We need a carrier for the switch magnet in an air cylinder's piston group, 50,000 a year. It also acts as the front stop. The datum is the rod's shoulder, 9.98 mm across, with 0.2 mm broken off its edge and a 0.4 mm root radius.

Behind the shoulder runs a 5.98 mm spigot. The piston's flat front face lies 6.4 mm behind the shoulder and is pressed towards it. The magnet is a brittle bonded ring, 19 mm outside, 12 mm inside and 4 mm long, with a 0.4 mm chamfer at both ends of its bore. It may be glued but never squeezed.

All this slides in a 20 mm bore without touching it. At full extension the part's front strikes a flat gland face, 16.5 mm across with a 10.8 mm opening. Return air arrives round the outside of that gland and must get in between the two at once.

The push is 471 N at proof pressure. End blows reach about 3.9 kN from the rod's shoulder, and 2.5 kN on the front. The magnetic field must reach switches outside the bore.

The field has to pass, so the part is non-magnetic: aluminium 6061-T6, turned from bar.

The load path is a hub, 11.8 mm across and 6.4 mm long, from shoulder to piston. Its smaller contact is at the shoulder, about 35 mm², where 471 N gives 14 MPa and the 3.9 kN blow 111 MPa. The magnet slips over the hub with 0.1 mm a side for glue. It has 4.2 mm of length for its 4 mm, so the piston cages it without pressing on it.

In front of the magnet is a 19.5 mm flange, 0.25 mm clear of the bore all round. It shields the ring from the gland.

Only a raised pad, 13 mm across and 0.8 mm high, strikes the gland. The step round it lets return air reach the flange straight away.

The 6.1 mm hole is loose on the spigot. Its front edge has a 0.4 mm chamfer that clears the rod's root radius, so the faces meet flat.

CAD program (OpenSCAD, mm):

```openscad
// Magnet holder.

$fn = 96;

BREAK = 0.2;  // broken edges
ROOT_R = 0.4; // the roots of turned shoulders
HOLDER_D = 19.5;
HOLDER_PAD = 0.8;
HOLDER_FLANGE = 2.2;
HOLDER_HOLE = 6.1;
MAGNET_ID = 12;
MAGNET_L = 4;
MAGNET_PLAY = 0.2;
HUB_D = MAGNET_ID - MAGNET_PLAY;
HOLDER_L = HOLDER_FLANGE + MAGNET_L + MAGNET_PLAY;
STOP_D = 13;

// Points of a quarter circle, clockwise from angle a.
function quarter(centre, r, a) =
    let (n = $fn / 4)
    [for (i = [0 : n]) centre + r * [cos(a - 90 * i / n), sin(a - 90 * i / n)]];

rotate_extrude()
    polygon(concat(
        // stop, with its root under the flange
        [
            [HOLDER_HOLE / 2 + ROOT_R, 0],
            [STOP_D / 2 - BREAK, 0],
            [STOP_D / 2, BREAK]
        ],
        quarter([STOP_D / 2 + ROOT_R, HOLDER_PAD - ROOT_R], ROOT_R, 180),
        // flange
        [
            [HOLDER_D / 2 - BREAK, HOLDER_PAD],
            [HOLDER_D / 2, HOLDER_PAD + BREAK],
            [HOLDER_D / 2, HOLDER_FLANGE - BREAK],
            [HOLDER_D / 2 - BREAK, HOLDER_FLANGE]
        ],
        // hub, with its root on the flange
        quarter([HUB_D / 2 + ROOT_R, HOLDER_FLANGE + ROOT_R], ROOT_R, 270),
        [
            [HUB_D / 2, HOLDER_L - BREAK],
            [HUB_D / 2 - BREAK, HOLDER_L],
            // hole
            [HOLDER_HOLE / 2, HOLDER_L],
            [HOLDER_HOLE / 2, ROOT_R]
        ]
    ));
```
